Two arms slide along a slab lifter's crossbeam, and each carries a suction-plate carrier at the front and rear.

From the arm's centre:
- Sleeve that rides on the crossbeam: 90 mm wide, 50 mm high outside, 8 mm corners. It passes crosswise through the arm, centred 5 mm below the arm's centre.
- Carriers: 120 mm long, with openings 62 × 102 mm that slide on the arm. They must lock at 200 to 380 mm either way and not come off the end.
- Lock: an M12 screw from above, with a 7 mm pilot.
- Hose clip on top near the middle, held by an M5 screw.
- Load: 1.35 kN per carrier, across the arm when flat and along it when upright.
- Water must run out.
- 300 a year.

The carriers' openings call for 60 × 100 mm outside, a standard box section. In S355 with 4 mm walls it is sawn to 970 mm and left open at both ends to drain.

The sleeve goes through a window milled in both side walls. It leaves 30 mm of wall above and 19 mm below, besides the uncut top and bottom. At its edge a carrier 335 mm away bends the arm with 0.45 kN m, only about 15 N/mm². The section's height is needed for the window more than for strength.

Upright, the carrier's weight runs along the arm, so friction alone shouldn't hold it. The top has 7.5 mm holes at 200, 260, 320 and 380 mm each way for the screw's pilot, which bears with 1,350 / (7 × 4) = 48 N/mm². A 9 mm hole at 455 mm takes a stop screw, and a tapped M5 hole holds the clip.

CAD program (build123d, mm):

```python
"""Arm."""

from build123d import *

SIDES = (-1, 1)
CLEAR = {3: 3.4, 4: 4.5, 5: 5.5, 6: 6.6, 8: 9, 10: 11}
WELD_GAP = 0.8  # for the stock's scatter; in the welding jig a piece lies against one side of its opening
CARRIER_Y = 380
INDEX_D = 7.5
ARM_Z = 100
ARM_L = 970
ARM_W = 60
ARM_H = 100
ARM_WALL = 4
BEAM_Z = 95
ARM_HOLES, ARM_STOP = [CARRIER_Y - 60 * k for k in range(4)], 455
SLEEVE_W = 90
SLEEVE_H = 50
SLEEVE_WALL = 4
ARM_WINDOW_Z = BEAM_Z - ARM_Z - WELD_GAP / 2
CLIP_SCREW_Y = -26


def hollow_section(w, h, wall):
    """Cold-formed box section to EN 10219, with corners of twice its wall."""
    with BuildSketch() as section:
        RectangleRounded(w, h, 2 * wall)
        RectangleRounded(w - 2 * wall, h - 2 * wall, wall, mode=Mode.SUBTRACT)
    return section.sketch


with BuildPart() as arm:
    extrude(Plane.XZ * hollow_section(ARM_W, ARM_H, ARM_WALL), ARM_L / 2, both=True)
    with BuildSketch(Plane.YZ):
        with Locations((0, ARM_WINDOW_Z)):
            RectangleRounded(SLEEVE_W + WELD_GAP, SLEEVE_H + WELD_GAP, 2 * SLEEVE_WALL)
    extrude(amount=ARM_W, both=True, mode=Mode.SUBTRACT)
    with BuildSketch():
        with Locations(*[(0, s * y) for s in SIDES for y in ARM_HOLES]):
            Circle(INDEX_D / 2)
        with Locations(*[(0, s * ARM_STOP) for s in SIDES]):
            Circle(CLEAR[8] / 2)
        with Locations((0, CLIP_SCREW_Y)):
            Circle(5 / 2)
    extrude(amount=ARM_H, mode=Mode.SUBTRACT)

result = arm.part
```
